A small quadcopter is switched on by a fingertip on its roof, and this part carries the push down to a switch on the circuit board inside. Take the top of the switch's 2 mm plunger as zero. The roof has a round bore of 7.3 mm on the same axis; the collar round it ends 3.5 mm above zero, and the outer surface of the roof is about 6.4 mm above. The plunger moves 0.25 mm. The part goes in from below before the board is fitted, must not fall out of the roof, and must be easy to find by touch. We need 200,000 a year.

The push has to cross the gap between roof and switch, and the part has to stay captive without a fastening. One ABS moulding does both.

- The cap is 7 mm across, which leaves 0.15 mm all round in the bore. Its top is 7.9 mm above the plunger, so it stands about 1.5 mm proud of the roof.
- A flange of 8.6 mm is too wide for the 7.3 mm bore and traps the cap. It lies 0.3 mm below the collar, so it never holds the button down on the switch.
- A central stem, tapering from 2 to 1.8 mm, reaches the plunger.
- The cap is hollow round the stem, with a side wall of about 1 mm and a top of 1.1 mm. A solid plug would sink as it cooled.

Everything is round about one axis and tapers away from the flange, so a mould with two halves makes it.

The model, in FreeCAD:

```python
"""Power button. z is up, and the top of the switch's plunger, the brief's zero, lies at z = 41.3."""

import FreeCAD as App
import Part
from FreeCAD import Vector

WALL = 1.0
RIB = 1.0
PLAY = 0.1
BOARD_T = 0.8
BOARD_Z = 39
BUTTON_D = 7
BUTTON_FLANGE = 8.6
BUTTON_TOP = 49.2
BUTTON_COLLAR = 44.8
BUTTON_PLAY = 0.3
SWITCH_H = 1.5

r, low, flange = BUTTON_D / 2, BOARD_Z + BOARD_T + SWITCH_H, BUTTON_COLLAR - BUTTON_PLAY
crown = Part.Arc(
    Vector(0, 0, BUTTON_TOP),
    Vector(r / 2, 0, BUTTON_TOP - 0.12),
    Vector(r - PLAY, 0, BUTTON_TOP - 0.5),
).toShape()
sides = Part.makePolygon([
    Vector(r - PLAY, 0, BUTTON_TOP - 0.5),
    Vector(r, 0, flange),
    Vector(BUTTON_FLANGE / 2, 0, flange),
    Vector(BUTTON_FLANGE / 2, 0, flange - RIB),
    Vector(r - WALL, 0, flange - RIB),
    Vector(r - WALL - PLAY, 0, BUTTON_TOP - 1.3),
    Vector(1, 0, BUTTON_TOP - 1.1),
    Vector(0.9, 0, low),
    Vector(0, 0, low),
    Vector(0, 0, BUTTON_TOP),
])
profile = Part.Face(Part.Wire([crown] + sides.Edges))
button = profile.revolve(Vector(0, 0, 0), Vector(0, 0, 1), 360)

result = button
Part.show(result)
```
